The blue face of a robot figure holds a dealer's screen, 226 x 177 x 9 mm with 211 x 159 mm visible, and covers the open front of a ball-shaped head. From the centre of the screen's front: the ball's centre is 120.5 mm back and 9 mm down, with radii of 152 mm, and 174 mm sideways; its opening reaches 121 mm to each side, 121 mm up and 122 mm down. Four webs in the head, 45.5 mm back, meet the face at 50 mm to each side and 96 mm up, and at 81 mm to each side and 96 mm down, where M4 studs draw it backward. Two screen clamps, 11 mm back, have M4 holes 28 mm to each side, 96 mm up and down. It carries 20 N, shows no screws, and can be removed; 300 a year.

Eight fixing points and a located screen call for bosses and ribs, which a formed sheet can't give. Injection moulding in ABS does, and a straight pull keeps the tool simple enough for this volume. The 3 mm wall widens toward the back, by about 0.9 degrees at the cheeks, so it leaves the mould.

At 129 to 131 mm half width it laps the head's opening, and its inside clears the ball by 0.5 mm. A 6 mm deep, 45 degree bevel leads the eye to the window.

The screen lies on eight stepped ribs, whose high steps locate its edges with 0.5 mm of play. The ribs are 1.5 mm thick, half the wall, to limit sink marks. The 11 mm bosses take heat-set M4 inserts, so the face can come off repeatedly. Four reach the webs and four the clamps, and all open backward, out of sight. At their feet the bosses' walls are 3.1 to 3.8 mm thick, more than the 3 mm front they stand on, so they will leave sink marks above and below the window. Thinner bosses wouldn't cure this: the usual limit is 60% of the front, 1.8 mm, but an M4 insert needs about 2.1 mm round its hole, which the draft would widen to 2.5 to 3.2 mm at the foot. So the eight marks on each face are filled with a two-part filler for ABS and sanded flat before it is painted, 2400 marks a year by hand.

The model, in CadQuery:

```python
"""Face hood. The origin is on the floor under the figure's middle, x points backward and z up; the centre of the screen's front is at (-127.5, 0, 954)."""

import math
import cadquery as cq

HEIGHT = 1100
WALL = 3  # formed and moulded shells
PLAY = 0.5  # between shells that pass each other
HEAD_X, HEAD_Z, BALL_R, BALL_Y, EAR_Y = -7, 945, 152, 174, 161
RIB_T, RIB_DRAFT, BOSS_DRAFT = 1.5, 0.5, 0.6
FACE_X, HOOD_BACK_X, FACE_EDGE = -137, -10, 7
HOOD_FRONT = (129, 1094, 1046, 855, 827, 14)  # half width, crown, upper corner, lower corner, chin, corner radius
HOOD_BACK = (131, HEIGHT, 1055, 850, 821, 14)
WINDOW_W, WINDOW_H, WINDOW_Z, BEVEL = 211, 159, 954, 6
DISPLAY_W, DISPLAY_H, DISPLAY_T = 226, 177, 9  # the buyer's 10.4 inch 4:3 module
DISPLAY_X, STOP_H, STOP_RISE = FACE_X + BEVEL + WALL + PLAY, 5, 50  # its bezel lies on ribs, its glass clear of the window
BOSS_D, BOSS_RISE, BROW_SCREW_Y, CHIN_SCREW_Y, CLAMP_SCREW_Y = 11, 96, 50, 81, 28
LUG_X = -82
FOAM_T = 3
FOAM_SQUEEZE = 1
CLAMP_X = DISPLAY_X + DISPLAY_T + FOAM_T - FOAM_SQUEEZE
LEAD_IN = 0.4
INSERT_D = 5.6
INSERT_L = 8
FAR = 1200


def tan(degrees):
    return math.tan(math.radians(degrees))


def flared_block(x, y, z, width, height, length, draft):
    """A block across the robot that widens from its back end at x toward the front."""
    growth = 2 * length * tan(draft)
    return (
        cq.Workplane("YZ", origin=(x, y, z))
        .rect(width, height)
        .workplane(offset=-length)
        .rect(width + growth, height + growth)
        .loft()
    )


def boss(length, cored):
    """A moulded boss for a heat-set insert, with its tip at z = 0."""
    narrowing = length * tan(BOSS_DRAFT)
    profile = [
        (INSERT_D / 2 + LEAD_IN, 0),
        (BOSS_D / 2, 0),
        (BOSS_D / 2 + length * tan(BOSS_DRAFT), length),
        (0, length),
        (0, cored),
        (INSERT_D / 2 - narrowing, cored),
        (INSERT_D / 2 - narrowing * INSERT_L / cored, INSERT_L),
        (INSERT_D / 2, INSERT_L),
        (INSERT_D / 2, LEAD_IN),
    ]
    return cq.Workplane("XZ").polyline(profile).close().revolve(360, (0, 0, 0), (0, 1, 0))


def ball(depth):
    """The head's ball, flattened at the ears."""
    radius, half_length, ear = BALL_R - depth, BALL_Y - depth, EAR_Y - depth
    angle = math.asin(ear / half_length)
    sweep = math.degrees(angle)
    return (
        cq.Workplane("XY", origin=(HEAD_X, 0, HEAD_Z))
        .moveTo(0, ear)
        .lineTo(-radius * math.cos(angle), ear)
        .ellipseArc(radius, half_length, 180 - sweep, 180 + sweep)
        .lineTo(0, -ear)
        .close()
        .revolve(360, (0, 0, 0), (0, 1, 0))
    )


HOOD_SCREWS = [(s * y, WINDOW_Z + z) for s in (-1, 1) for y, z in ((CHIN_SCREW_Y, -BOSS_RISE), (BROW_SCREW_Y, BOSS_RISE))]
CLAMP_SCREWS = [(y, WINDOW_Z + z) for y in (-CLAMP_SCREW_Y, CLAMP_SCREW_Y) for z in (-BOSS_RISE, BOSS_RISE)]


def hood_section(x, depth):
    """Flat cheeks between an arched brow and an arched chin."""
    share = (x - FACE_X) / (HOOD_BACK_X - FACE_X)
    y, crown, z1, z0, chin, corner = (a + share * (b - a) for a, b in zip(HOOD_FRONT, HOOD_BACK))
    section = cq.Sketch().rect(2 * (y - depth), 4 * HEIGHT)
    for apex, edge in ((crown, z1), (chin, z0)):
        radius = (y**2 + (apex - edge) ** 2) / (2 * abs(apex - edge))
        section = section.push([(0, apex - math.copysign(radius, apex - edge))]).circle(radius - depth, mode="i")
    section = section.reset().vertices().fillet(corner - depth).reset()
    return section.moved(cq.Location((0, 0, x)))


def hood_body(depth):
    body = (
        cq.Workplane("YZ")
        .placeSketch(hood_section(FACE_X + depth, depth), hood_section(HOOD_BACK_X + depth, depth))
        .loft(ruled=True)
        .faces("<X")
        .edges()
        .fillet(FACE_EDGE - depth)
    )
    width, height = (size + 2 * depth * tan(22.5) for size in (WINDOW_W, WINDOW_H))
    body = body.cut(flared_block(FACE_X + BEVEL + depth, 0, WINDOW_Z, width, height, BEVEL + 1, 45))
    if depth == WALL:
        rim = body.faces("<X").val().innerWires()[0]
        body = body.newObject(rim.Edges()).fillet(WALL)  # behind the bevel
    return body


def hood_bosses():
    """Four reach the head's lugs, and four carry the display clamps; their sink marks on the front are filled before painting."""
    return [
        boss(tip - FACE_X - WALL / 2, tip - FACE_X - WALL).rotate((0, 0, 0), (0, 1, 0), -90).translate((tip, y, z))
        for places, tip in ((HOOD_SCREWS, LUG_X), (CLAMP_SCREWS, CLAMP_X))
        for y, z in places
    ]


def display_ribs():
    """Eight stepped ribs: the display's bezel lies on the low steps, and the high ones locate its four edges."""
    ribs = cq.Workplane("YZ")
    for top, y, z in ((DISPLAY_X, WINDOW_W / 2 + WALL, WINDOW_H / 2 + WALL), (DISPLAY_X + STOP_H, DISPLAY_W / 2 + PLAY, DISPLAY_H / 2 + PLAY)):
        y_end, z_end = HOOD_FRONT[0] - 1, BOSS_RISE - BOSS_D / 2 + 1
        for side in (-1, 1):
            for s in (-1, 1):
                ribs = ribs.union(
                    flared_block(top, side * (y + y_end) / 2, WINDOW_Z + s * STOP_RISE, y_end - y, RIB_T, top - FACE_X, RIB_DRAFT)
                )
                ribs = ribs.union(
                    flared_block(top, s * CLAMP_SCREW_Y, WINDOW_Z + side * (z + z_end) / 2, RIB_T, z_end - z, top - FACE_X, RIB_DRAFT)
                )
    return ribs.intersect(hood_body(WALL / 2))


def window():
    return cq.Workplane("XY", origin=(FACE_X, 0, WINDOW_Z)).box(2 * BEVEL + WALL, WINDOW_W, WINDOW_H, centered=(False, True, True))


def hood_seat():
    """The part of the ball that the hood laps over."""
    behind = cq.Workplane("YZ", origin=(DISPLAY_X + DISPLAY_T - 2, 0, HEAD_Z)).rect(FAR, FAR).extrude(FAR)
    return ball(-PLAY).intersect(behind)


hood = hood_body(0).cut(hood_body(WALL)).cut(window()).cut(hood_seat())
for pillar in hood_bosses():
    hood = hood.union(pillar)
hood = hood.union(display_ribs())

result = hood
```
